Both sides of a robot's shoulder are open for assembly, one over a belt drive and one over cables. One cover should fit both, turned half round about the vertical: 2,400 a year.

Datum: the shoulder's middle plane x = 0, waist axis y = 0, foot plane z = 0. The flat seat lies at x 57, from z 196 upward. The cover carries on the casting's skin, which would bulge to x 66. That skin is round in plan, radius 66, at z 200; it squares up to ±63 in y at z 345, and ends in a half circle of radius 63 about the hinge there.

Seat threads are M3, 7.5 deep, at (y, z) = (0, 396), (±44, 318) and (±41.5, 255). Parts inside reach x 62.2, up to 17 mm from y 0. The belt must be inspected at y 0, z 216 through a hole for a Ø20 rubber plug with a Ø25 flange. Indoors, 0 to 40 °C, IP40, knocks by hand.

A curved, thin shell at 2,400 a year suits one injection mould, and PC-ABS takes the knocks. Skin, screws and inspection hole are all symmetrical front to back, so the half-turned cover fits the other side.

The wall is 2 mm. That puts the inside at x 64 in the middle and, with the skin's draft, about 1.4 mm clear of the highest part beneath. The rim ends in a straight land of 0.5 mm on the seat, so it has no feather edge where the skin curves in. At the lower end I leave a seam of 0.8 mm at the seat, which the draft of the cover's end opens to 1.0 mm at the skin. That is room for the gate's mark, and IP40's 1 mm wire still can't get through.

Five sunk screw wells go down to a floor 1.5 mm thick at the seat. Each has a 4.5 mm hole for a pressed-in steel sleeve, so the M3 screw clamps steel and the plastic can't creep. The plug's flange lies in a round recess, nearly flush with the skin, with a small notch beside it to pry it out.

The model, in build123d:

```python
"""Shoulder cover."""

import math
from collections import namedtuple
from functools import cache
from types import SimpleNamespace as Sizes
from build123d import *

J2_HEIGHT = 345
ARM_LENGTH = 305
FOREARM_LENGTH = 300
J4_SEAM = 164.5
J5_AT = FOREARM_LENGTH - J4_SEAM
DRAFT = 1.3
LEAN = math.tan(math.radians(DRAFT))
REACH = 100  # half the width, in y, of the block that trims the skin
BUTTON_HEAD = {2.5: (4.7, 1.4, 1.5), 3: (5.7, 1.65, 2), 4: (7.6, 2.2, 2.5)}
OUTPUT_PIN = Sizes(d=4, head=6, length=12, sunk=5, collar=())
WRIST_PIN = Sizes(d=4, head=4, length=12, sunk=5, collar=())
UNIT_25 = Sizes(od=115, flange=9, pcd=102, screws=12, m=4, start=15, body=90, spigot=90, depth=27.5, top=17, output=21, out_from=2.3, out_d=76, out_pcd=57,
                out_angles=range(15, 360, 30), pins=(0,), pin=OUTPUT_PIN, out_m=4, out_depth=6, shaft=35, in_d=42, in_end=-33.5, in_pcd=35.5, bore=29, grams=(1428, 420, 200))
UNIT_20 = Sizes(od=95, flange=8, pcd=84, screws=12, m=3, start=15, body=74, spigot=74, depth=25.5, top=15, output=19, out_from=2.3, out_d=62, out_pcd=46,
                out_angles=[22.5 + 45 * k for k in range(8)], pins=(0,), pin=OUTPUT_PIN, out_m=4, out_depth=6, shaft=26, in_d=34, in_end=-31.5, in_pcd=27.5, bore=21, grams=(938, 276, 95))
FLAT_17 = Sizes(od=66, flange=6.5, pcd=60.5, screws=6, m=2.5, start=30, body=55, spigot=0, depth=0, top=12, output=20, out_from=7, out_d=45, out_pcd=39,
                out_angles=(-24, 0, 24, 156, 180, 204), pins=(138,), pin=WRIST_PIN, out_m=3, out_depth=7.5, shaft=16, in_d=8, in_end=-4.5, in_pcd=0, bore=0, grams=(215, 155, 13))
MOTOR_400 = Sizes(watts=400, torque=1.27, square=60, corner=38.5, body=68, stack=24, length=95, cap=44, pilot=50, pcd=70, m=5, shaft=14, reach=19, socket=21, grams=(1350, 350))
MOTOR_200 = Sizes(watts=200, torque=0.64, square=54, corner=34, body=59, stack=18, length=84, cap=40, pilot=44, pcd=60, m=4, shaft=11, reach=20, socket=19, grams=(950, 230))
MOTOR_50 = Sizes(watts=50, torque=0.16, square=40, corner=26.5, body=40, stack=12, length=55, cap=30, pilot=30, pcd=46, m=3, shaft=8, reach=17, socket=14.5, grams=(420, 26))
Ball = namedtuple("Ball", "bore od width ball balls")
BEARING_60, BEARING_50, BEARING_40 = Ball(60, 78, 10, 4.5, 28), Ball(50, 65, 7, 3.75, 26), Ball(40, 52, 7, 3, 26)
J2_BELT = Sizes(pitch=5, length=375, width=9, driven=36, driver=24, at=10.3, start=-3.5, end=15.5)
J3_BELT = Sizes(pitch=5, length=410, width=9, driven=27, driver=19, at=10.3, start=-2, end=15.2)
J5_BELT = Sizes(pitch=3, length=213, width=6, driven=26, driver=25, at=-0.7)


def corners(u0, u1, v0, v1, r):
    """The four corner circles of a rounded rectangle."""
    return [(u0 + r, v0 + r, r), (u1 - r, v0 + r, r), (u1 - r, v1 - r, r), (u0 + r, v1 - r, r)]


def pitch_radius(belt, teeth):
    return teeth * belt.pitch / math.tau


def centres(belt):
    """The distance between the pulleys of an endless belt."""
    large, small = pitch_radius(belt, belt.driven), pitch_radius(belt, belt.driver)
    free = belt.length - math.pi * (large + small)
    return (free + math.sqrt(free ** 2 - 8 * (large - small) ** 2)) / 4


SHOULDER_ROWS = ((178, 66, 66, -66, 66, 2), (200, 66, 66, -66, 66, 2.15), (235, 66, 66, -65, 65, 2.8), (275, 66, 66, -63, 63, 4), (310, 66, 66, -63, 63, 5),
                 (J2_HEIGHT, 66, 66, -63, 63, 5.5))
ARM_ROWS = ((0, 49, 49, -63, 63, 10), (25, 48, 48, -59, 59, 8), (50, 45, 45, -50, 50, 6), (75, 41, 41, -40, 41, 4.6), (95, 43, 43, -35, 42.5, 4.4),
            (115, 51, 51, -31, 48, 5.4), (135, 61, 61, -28.5, 56, 7), (160, 62, 62, -28.5, 58, 7.5), (205, 62, 62, -29, 57, 7), (250, 62, 62, -38, 54, 6),
            (280, 62, 62, -49, 53, 6), (ARM_LENGTH, 62, 62, -53, 53, 6))
FOREARM_ROWS = ((-3, 41.5, 41.5, -41.5, 41.5, 2.8), (8, 41.5, 42, -41.5, 41.5, 3), (32, 38.5, 46.5, -42, 42, 4.4), (60, 38.5, 47.5, -42, 42, 5.5), (100, 38.5, 47.5, -42, 42, 6),
                (J5_AT, 38.5, 47.5, -42, 42, 6))
J2 = Sizes(z=J2_HEIGHT, unit=UNIT_25, bearing=BEARING_60, belt=J2_BELT, motor=MOTOR_400, motor_at=(0, J2_HEIGHT - centres(J2_BELT)), motor_face=38, motor_seat=(37.3, 31.5),
           radius=63, face=44.5, floor=49.5, seat=57, side=42, fork=(44.2, 271, 8.2), hole=65, pocket={1: 45, -1: 42.5}, channel={1: 32, -1: 29}, channel_floor={1: 49.5, -1: 52.5},
           lanes=[(48, corners(-38.5, 38.5, 228, 277, 6.5)), (42.5, corners(-38.5, 38.5, 228, 259, 6.5))], pcd=78, cup=96, cup_hole=62, journal=84, journal_pcd=75, journal_bore=52,
           stop=Sizes(radius=50.5, angle=42, span=50, width=14.3, depth=10, pad=Sizes(width=12, t=9.53, length=18), pin=(8, 24), pins=(-8, 8), m=5, screw=16, pcd=99, screws=(-20, 20)),
           swing=(-120, 120), clamp=(0, 296), anchor=21.5, cover_from=196, cover_screws=[(0, 396), (44, 318), (-44, 318), (41.5, 255), (-41.5, 255)])
J3_MOTOR_Y = 21
J3 = Sizes(z=ARM_LENGTH, unit=UNIT_20, bearing=BEARING_50, belt=J3_BELT, motor=MOTOR_200, motor_face=34, motor_seat=(31.3, 30.3),
           motor_at=(J3_MOTOR_Y, ARM_LENGTH - math.sqrt(centres(J3_BELT) ** 2 - J3_MOTOR_Y ** 2)),
           radius=53, face=41.5, floor=46.5, seat=52, side=39, fork=(41.2, 202, 8.2), hole=55, pocket={1: 39, -1: 36.5}, channel={1: 27, -1: 28}, channel_floor={1: 46.5, -1: 46.5},
           lanes=[(45, corners(-22, 10, 155, 203, 6.5)), (45, corners(-18, 10, 129.5, 170, 6.5)), (40.5, corners(-18, 10, 129.5, 160, 6.5))],
           pcd=66, cup=80, cup_hole=50, journal=72, journal_pcd=64, journal_bore=43,
           stop=Sizes(radius=43.5, angle=25, span=32, width=11.14, depth=7.5, pad=Sizes(width=9, t=6.35, length=11), pin=(6, 20), pins=(0,), m=4, screw=12, pcd=87, screws=(-10.5, 10.5)),
           swing=(-125, 155), clamp=(11, 228), anchor=18, cover_from=125, cover_screws=[(-42.5, 310), (22, 342), (43, 253), (-26, 237), (47, 200), (-21, 150)])
HATCH = Sizes(at=(0, 216), d=20, barb=21, flange=25, floor=64.7, t=1.2, wall=1.5, notch=5)  # belt inspection plug in the shoulder covers, with a notch to pry it out
J5 = Sizes(z=J5_AT, unit=FLAT_17, bearing=BEARING_40, belt=J5_BELT, motor=MOTOR_50, motor_at=(0, J5_AT - centres(J5_BELT)), motor_face=24,
           face=24.5, floor=29.5, seat={1: 36.5, -1: 31}, side=23, fork=(24.5, 94, 5.7), hole=52.5, pocket={1: 33.5, -1: 32.5}, channel={1: 29, -1: 29}, channel_floor={1: 29.5, -1: 29.5},
           journal=64, journal_pcd=58, journal_bore=35, journal_flange=2.5, journal_m=2.5, jacks=(0, 180), zero=(0, -36.5),
           stop=Sizes(radius=32, angle=270, span=14, width=6.38, depth=4, pad=Sizes(width=5, t=3.42, length=6), m=2.5, screws=(-15, 15)), swing=(-120, 120),
           cover_from=26, cover_screws=[(-14, 169), (35, 100), (-35, 100), (31, 36), (-31, 36)])
COVER = Sizes(wall=2, gap=0.3, end_gap=0.8, land=0.5, floor=1.5, room=0.7)  # the seam at the lower end has room for the gate's vestige, and the rim ends in a land
LIMITER = Sizes(outer=1.5, bore=0.3, tight=0.04)  # a steel sleeve in each screw hole of a cover takes the screw's load; over the thread's diameter


def at(side, height, spot=(0, 0)):
    """A place whose z looks out of one side, such as "-X"; spot lies on the two other axes."""
    k, origin, normal = "XYZ".index(side[1]), list(spot), [0, 0, 0]
    origin.insert(k, height)
    normal[k] = int(side[0] + "1")
    return Plane(origin, x_dir=(1, 0, 0) if k else (0, 1, 0), z_dir=normal).location


def prism(axis, face, start, end):
    plane, way = {"X": (Plane.YZ, Vector(1, 0, 0)), "Y": (Plane.XZ, Vector(0, 1, 0)), "Z": (Plane.XY, Vector(0, 0, 1))}[axis]
    return Solid.extrude(Pos(way * start) * (plane * face), way * (end - start))


def spun(axis, profile, spot=(0, 0)):
    """A solid of revolution through (radius, height) points."""
    return at("+" + axis, 0, spot) * Solid.revolve(Face(Wire.make_polygon([(r, 0, h) for r, h in profile])), 360, Axis.Z)


def section(z, left, right, front, back, fullness, over, pull):
    """A link's outline at z, drafted from the parting plane; over is how far it lies out on a round end."""
    middle = 0 if pull == "Y" else (front + back) / 2
    wide, deep, lean = (1 - over ** fullness) ** (1 / fullness), math.sqrt(1 - over ** 2), LEAN * min(fullness - 2, 1)
    points = []
    for k in range(32):
        turn = k * math.pi / 16
        turn += 0.15 * (1 - 2 / fullness) * math.sin(4 * turn)
        u, v, low, high = -wide * math.sin(turn), deep * math.cos(turn), 0.2, 1.5
        for _ in range(30):
            t = (low + high) / 2
            taper = lean * (math.hypot(t * u * right, 2) - 2) / (back - middle) if pull == "X" else 0
            low, high = (t, high) if abs(t * u) ** fullness + (math.hypot(t * v, over) + taper) ** fullness < 1 else (low, t)
        x, y = t * u * (right if u > 0 else left), t * v * (back - middle if v > 0 else middle - front)
        if pull == "Y":
            x -= lean * (math.hypot(y, 2) - 2) * t * u
        points.append(Vector(x, middle + y, z))
    return Wire([Edge.make_spline(points, periodic=True, parameters=list(range(33)))])


def even(rows, step=13):
    """Rows at even steps, on curves that pass through the given ones without overshooting."""
    gaps = [math.hypot(b[0] - a[0], max(abs(v - u) for u, v in zip(a[1:5], b[1:5]))) for a, b in zip(rows, rows[1:])]
    rates = [[(v - u) / h for u, v in zip(a, b)] for a, b, h in zip(rows, rows[1:], gaps)]
    level = [1] + [0] * 5
    slopes = [level, *([2 * p * q / (p + q) if p * q > 0 else 0 for p, q in zip(a, b)] for a, b in zip(rates, rates[1:])), level]
    out, count = [], round(sum(gaps) / step)
    for i in range(count + 1):
        s, k = i * sum(gaps) / count, 0
        while k < len(gaps) - 1 and s > gaps[k]:
            s, k = s - gaps[k], k + 1
        t, h = s / gaps[k], gaps[k]
        out.append([(1 + 2 * t) * (1 - t) ** 2 * a + t * (1 - t) ** 2 * h * p + t * t * (3 - 2 * t) * b + t * t * (t - 1) * h * q
                    for a, b, p, q in zip(rows[k], rows[k + 1], slopes[k], slopes[k + 1])])
    return out


@cache
def skin(rows, wheels=(), wall=0, pull="Y"):
    """A link's outside, or with a wall its inside; wheels names the ends (-1, 1) that are closed round a hinge."""
    rows = even(rows)
    near = [(rows[max(k - 1, 0)], rows[min(k + 1, len(rows) - 1)]) for k in range(len(rows))]
    walls = [[wall * math.hypot(1, (b[i] - a[i]) / (b[0] - a[0])) for i in (1, 2, 3, 4)] for a, b in near]
    rows = [(r[0], r[1] - w[0], r[2] - w[1], r[3] + w[2], r[4] - w[3], r[5], 0) for r, w in zip(rows, walls)]
    for way in wheels:
        end = rows[-1 if way > 0 else 0]
        rim = [(end[0] + way * (end[4] - end[3]) / 2 * over, *end[1:6], over) for over in (math.sin(math.radians(a)) for a in range(12, 85, 12))]
        rows = rows + rim if way > 0 else rim[::-1] + rows
    return Solid.make_loft([section(*row, pull) for row in rows])


def cover_forms(rows, joint, side, seat, m, hatch=None):
    """A side cover's outside and the room under it, which runs out through its open face."""
    wheels, start = (1, -1) if rows is ARM_ROWS else (1,), joint.cover_from + COVER.end_gap
    head, floor, far = BUTTON_HEAD[m][0] / 2 + COVER.room / 2, seat + COVER.floor, seat + 15
    notch = hatch and (hatch.at[0] + hatch.flange / 2 + 1, hatch.at[1])

    def zone(x, z):
        return prism("Y", Face(Wire.make_polygon([(side * x, z), (side * far, z + LEAN * (far - x)), (side * far, 5 * REACH), (side * x, 5 * REACH)])), -REACH, REACH)

    def along(profile, spot):
        return spun("X", [(r, side * x) for r, x in profile], spot)

    with BuildPart() as outside:
        add(skin(rows, wheels))
        add(zone(seat + COVER.land, start), mode=Mode.INTERSECT)
        extrude(outside.faces().filter_by(Plane.YZ)[0], COVER.land, dir=(-side, 0, 0))
        hole = (m + LIMITER.outer) / 2
        add([along([(0, seat), (hole, seat), (hole, floor), (head, floor), (head + 0.3, far), (0, far)], spot) for spot in joint.cover_screws], mode=Mode.SUBTRACT)
        if hatch:
            add(along([(0, seat), (hatch.d / 2, seat), (hatch.d / 2, hatch.floor), (hatch.flange / 2 + 0.2, hatch.floor), (hatch.flange / 2 + 0.4, far), (0, far)], hatch.at), mode=Mode.SUBTRACT)
            add(along([(0, hatch.floor), (hatch.notch / 2, hatch.floor), (hatch.notch / 2 + 0.2, far), (0, far)], notch), mode=Mode.SUBTRACT)
    with BuildPart() as room:
        add(skin(rows, wheels, COVER.wall))
        add(zone(seat - 1, start + COVER.wall), mode=Mode.INTERSECT)
        boss = head + 1.4
        add([along([(0, seat - 2), (boss, seat - 2), (boss + 0.4, far), (0, far)], spot) for spot in joint.cover_screws], mode=Mode.SUBTRACT)
        if hatch:
            add(along([(0, hatch.floor - hatch.wall), (hatch.flange / 2 + 1.5, hatch.floor - hatch.wall), (hatch.flange / 2 + 2, far), (0, far)], hatch.at), mode=Mode.SUBTRACT)
            add(along([(0, hatch.floor - hatch.wall), (hatch.notch / 2 + 1.5, hatch.floor - hatch.wall), (hatch.notch / 2 + 2, far), (0, far)], notch), mode=Mode.SUBTRACT)
    return outside.part, room.part


COVERS = {"Shoulder cover": (SHOULDER_ROWS, J2, 1, J2.seat, 3, HATCH),
          "Arm belt cover": (ARM_ROWS, J3, 1, J3.seat, 3), "Arm harness cover": (ARM_ROWS, J3, -1, J3.seat, 3),
          "Forearm belt cover": (FOREARM_ROWS, J5, 1, J5.seat[1], 2.5), "Forearm harness cover": (FOREARM_ROWS, J5, -1, J5.seat[-1], 2.5)}
name = "Shoulder cover"

outside, room = cover_forms(*COVERS[name])
with BuildPart() as shell:
    add(outside)
    add(room, mode=Mode.SUBTRACT)

result = shell.part
```
